- Job: take the scrapes and knocks at the lower front edge of a camera drone's body, so that the thin body plate above doesn't.
- Datum: the midpoint between two screw axes, 23.4 mm apart across the nose.
- Above it lies the flat underside of a 2 mm aluminium plate. The plate's front edge is 4.0 mm ahead of the datum near the screws and 1.2 mm ahead in the middle. Its sides end 3.9 mm outboard of the screws.
- Two M3 x 10 cap screws with 5.5 mm heads come up from below, through this part and the plate, into threaded posts. They need at least 4.5 mm of thread there.
- Loads: light bumps on landing, grit and grass.
- Every gram counts.
- 400 a year.

The part has to meet the ground or a wall before the plate does, and weigh little. Phenolic laminate is about half as dense as aluminium, and a scraped piece is cheap to replace. It is routed from flat sheet, which needs no tooling.

- **Thickness:** 3 mm. The M3 x 10 screws then pass 3 + 2 mm and keep 5 mm of thread in the posts.
- **Outline:** it follows the plate's nose but stands about 0.5 mm ahead of it at the two front corners, so these are first to touch an obstacle ahead. From below, the 3 mm high screw heads touch before the part does. They spare the plate too, but a screw with a battered socket has to be replaced.
- **Depth:** about 10 mm at the screws and only 5.4 mm in the middle, where nothing has to be clamped. That saves mass.
- **Round the holes:** at least 2.4 mm of laminate is left outside each 3.2 mm hole, and the 5.5 mm heads lie wholly on the part.
- **Corners:** the front ones have a radius of 3.5 mm, so they slide off an obstacle more easily than a sharp corner would.

The model, in build123d:

```python
"""Bumper. The chin under the drone's nose. The front points to -y, and the datum between the screws lies at (0, -74); z = 0 is the underside."""

from math import acos, sin, tan
from build123d import *

SIDES = (-1, 1)
M3_CLEAR = 3.2
NOSE_POST = (11.7, -74)
BUMPER_T = 3


def pair(*points):
    """Each point and its twin across the centre line."""
    return [(s * x, y) for x, y in points for s in SIDES]


def outline(corners, radius=0):
    """A face through corners (x, y) or (x, y, own radius)."""
    stops = []
    for a, b, c in zip(corners[-1:] + corners[:-1], corners, corners[1:] + corners[:1]):
        at, r = Vector(b[:2]), b[2] if len(b) > 2 else radius
        back, on = (Vector(a[:2]) - at).normalized(), (Vector(c[:2]) - at).normalized()
        half = acos(back.dot(on)) / 2
        stops.append((at + back * r / tan(half), at + (back + on).normalized() * (r / sin(half) - r), at + on * r / tan(half)) if r else (at,))
    edges = []
    for here, there in zip(stops, stops[1:] + stops[:1]):
        if len(here) == 3:
            edges.append(Edge.make_three_point_arc(*here))
        edges.append(Edge.make_line(here[-1], there[0]))
    face = Face(Wire(edges))
    return face if face.normal_at().Z > 0 else -face


def whole(half):
    """The corners of a symmetric outline from those of its +x half."""
    return half + [(-p[0], *p[1:]) for p in half[::-1] if p[0]]


with BuildPart() as plate:
    extrude(outline(whole([(0, -74.5, 20), (16, -80, 3.5), (15.5, -68, 3), (0, -70.5, 20)])), BUMPER_T)
    with Locations(pair(NOSE_POST)):
        Hole(M3_CLEAR / 2)

result = plate.part
```
